On a cutting robot the plasma torch hangs beside the wrist, and this arm joins the two. It grips a 26 mm steel stem and, parallel to it and 121 mm away, a slit insulating sleeve of 47 mm that holds the torch; the stem offers 11 mm of length past the sleeve's collar. A separate stiffening rib, 10 mm thick, stands on its front face along the line between the two and has M4 threads 62 and 84 mm from the stem. Twists of up to 20 N m must not make it slip on the stem, the torch has to be adjustable in height and angle, and 300 a year are wanted.

Adjustment without marks on torch or stem calls for slit clamps. Both bores lie in one plane, so the holder is a 10 mm plate of 6061, milled in two set-ups, with painted faces and bare bores.

There is about 8 mm of wall beside the stem's bore and 7 mm beside the torch's, and the plate tapers from the torch towards the stem. Each end has a 2.5 mm slit and one M4 pinch screw. The stem's screw sits 20 mm from its centre, and the jaw hinges about 13 mm beyond it. So 4 kN in the screw presses with roughly 4 × 33 / 13 = 10 kN, and friction on both sides holds about 2 × 10,000 × 0.15 × 0.013 = 39 N m against 20. On the bare ear the head of this screw would not sit flat: its rim would ride 0.14 mm up the radius of the neck. So it has a 7.5 mm spot-face, 0.1 mm deep, cut in the same set-up as the screw's hole. The torch's screw, whose head just touches the radius of its neck, has the same.

The ears bend on necks of at least 5.5 mm, with large radii. I estimate 215 MPa at the worse one, high for this alloy and still to be tested. Two M4 screws, in counterbores from behind, hold the rib.

The model, in CadQuery:

```python
"""Torch holder. Z is the stem's axis and points to the front, X points to the torch. The origin is the centre of the robot's wrist, 232 behind the plate's back face."""

import cadquery as cq

SCREW = 4  # threads are plain, at their major diameter
CLEARANCE = 4.5  # ISO 273, medium
LEAD_IN = 0.3

STEM_D = 26
TORCH_X = 121
HOLDER_Z = 232
HOLDER_T = 10
SLEEVE_D = 47
RIB_BOLTS = [(62, 0), (84, 0)]
RIB_SINK = (7.5, 4)  # diameter, depth
HOLDER_WALL, HOLDER_EAR, STEM_EAR, TORCH_EAR, SLIT = 8, 13, 22, 32, 2.5  # the ears: their length past the bore, and their widths
PINCH_SEAT = (7.5, 0.1)  # the spot-face under each pinch screw's head, which reaches over the neck's radius: diameter, depth
HOLDER_BOLTS = [(-STEM_D / 2 - 7, STEM_EAR), (TORCH_X + SLEEVE_D / 2 + 8, TORCH_EAR)]  # x, the ear's width


def holder_side():
    """Laid out round the stem and round the torch's sleeve; each ear hangs on a neck of 5.5 or more."""
    a, b, past = STEM_D / 2, SLEEVE_D / 2, HOLDER_EAR
    stem, torch = STEM_EAR / 2, TORCH_EAR / 2
    return [(-a - past, stem), (-a - 2, stem), (-a / 2, a + HOLDER_WALL), (TORCH_X + b / 2, b + HOLDER_WALL), (TORCH_X + b + 2, torch), (TORCH_X + b + past, torch)]


side = holder_side()
holder = (
    cq.Workplane("XY", origin=(0, 0, HOLDER_Z))
    .polyline([(x, -y) for x, y in side] + side[::-1])
    .close()
    .extrude(HOLDER_T)
)
for k, r in enumerate((1, 6, 14)):  # the corners of the ears, their necks, and the shoulders
    ends = (side[k][0], side[-1 - k][0])
    holder = holder.edges("|Z").filter(lambda e: min(abs(e.Center().x - x) for x in ends) < 0.01).fillet(r)

# the seats of the stem and the sleeve
for x, d in ((0, STEM_D), (TORCH_X, SLEEVE_D)):
    holder = holder.faces("<Z").workplane(origin=(x, 0, HOLDER_Z)).cskHole(d, d + 2 * LEAD_IN, 90)

# the rib's screws
holder = (
    holder.faces("<Z")
    .workplane(origin=(0, 0, HOLDER_Z))
    .pushPoints(RIB_BOLTS)
    .cboreHole(CLEARANCE, *RIB_SINK)
)

# the slits
slits = (
    cq.Workplane("XY", origin=(0, 0, HOLDER_Z))
    .pushPoints([(-STEM_D, 0), (TORCH_X + SLEEVE_D / 2 + 5, 0)])
    .rect(30, SLIT)
    .extrude(HOLDER_T)
)
holder = holder.cut(slits)

# the pinch screws: clearance up to the slit, thread beyond it
for x, ear in HOLDER_BOLTS:
    seat = cq.Workplane("XZ", origin=(x, 0, HOLDER_Z + HOLDER_T / 2))
    thread = seat.circle(SCREW / 2).extrude(ear, both=True)
    clearance = seat.circle(CLEARANCE / 2).extrude(ear)
    spot_face = seat.workplane(offset=ear / 2 - PINCH_SEAT[1]).circle(PINCH_SEAT[0] / 2).extrude(PINCH_SEAT[1] + 1)
    holder = holder.cut(thread).cut(clearance).cut(spot_face)

result = holder
```
